The front end of a 16 mm air cylinder needs a closure that also guides the piston rod. The datum is a step in the cylinder that it rests on.

Outward of the step is an 18 mm seat; a retaining ring's groove begins 5 mm out, and the ring needs 0.1 mm of play to spring in. Inward, the bore is 16.8 mm wide. Air enters there through a 1.8 mm hole centred 1.9 mm in and must reach the piston. The piston's soft stop, 13 mm outside, has to land 2.9 mm in.

The rod is 7.95 mm and slides at up to 500 mm/s; separate guides take the side loads. Seals to house: a rod lip seal, 8 x 12 x 3 mm, and an O-ring, 16 x 1.2 mm, on the seat. Proof pressure is 15 bar, stop blows reach 1 kN. Quantity 10,000 a year.

With the side load taken elsewhere, the rod can slide directly in anodised aluminium, which saves a separate bush. The piece is turned from 6061-T6 with flange, rod bore and both seal grooves in one chucking, so they share an axis.

The flange is 17.92 mm in diameter and 4.9 mm long, which leaves the ring its 0.1 mm. Its O-ring groove has a 16.1 mm floor, so the 1.2 mm cord is squeezed into 0.95 mm, about 21%. The spigot reaches 2.9 mm inward as the stop face. At 14 mm diameter it leaves a 1.4 mm ring of air round it, open to the port.

The lip seal sits in a 12 mm groove, 3.4 mm wide, behind a 1 mm wall. At proof pressure it pushes on that wall with 1.5 x 62.8 = 94 N, which is little. Between the edge chamfers and the seal, the rod bears on 0.7 mm outside and 3.1 mm inside.

CAD program (CadQuery, mm):

```python
"""Collar. Outer face on z = 0."""

import cadquery as cq

ROD_D = 8
EDGE_BREAK, FINE_BREAK = 0.3, 0.2
SEAT_D = 18
COLLAR_FLANGE, COLLAR_SPIGOT = 4.9, 2.9
FLANGE_D = SEAT_D - 0.08
SPIGOT_D = 14  # leaves a ring of air open to the port
ORING_GROOVE_D, ORING_GROOVE_W = 16.1, 1.6
ROD_SEAL_GROOVE_D, ROD_SEAL_GROOVE_W, ROD_SEAL_WALL = 12, 3.4, 1  # for an 8 x 12 x 3 U-cup
COLLAR_L = COLLAR_FLANGE + COLLAR_SPIGOT


def closure_outline(flange, length):
    """The outside of the collar as (radius, z), from the outer face to the spigot's end."""
    r, spigot, root = FLANGE_D / 2, SPIGOT_D / 2, ORING_GROOVE_D / 2
    near, far = (flange - ORING_GROOVE_W) / 2, (flange + ORING_GROOVE_W) / 2
    return [(r - FINE_BREAK, 0), (r, FINE_BREAK), (r, near), (root, near), (root, far), (r, far), (r, flange - EDGE_BREAK),
            (r - EDGE_BREAK, flange), (spigot, flange), (spigot, length - EDGE_BREAK), (spigot - EDGE_BREAK, length)]


r = ROD_D / 2
collar = (
    cq.Workplane("XZ")
    .polyline(closure_outline(COLLAR_FLANGE, COLLAR_L)
              + [(r + EDGE_BREAK, COLLAR_L), (r, COLLAR_L - EDGE_BREAK), (r, EDGE_BREAK), (r + EDGE_BREAK, 0)])
    .close()
    .revolve(360, (0, 0, 0), (0, 1, 0))
)
rod_seal_groove = (
    cq.Workplane("XY", origin=(0, 0, ROD_SEAL_WALL))
    .circle(ROD_SEAL_GROOVE_D / 2)
    .extrude(ROD_SEAL_GROOVE_W)
)

result = collar.cut(rod_seal_groove)
```
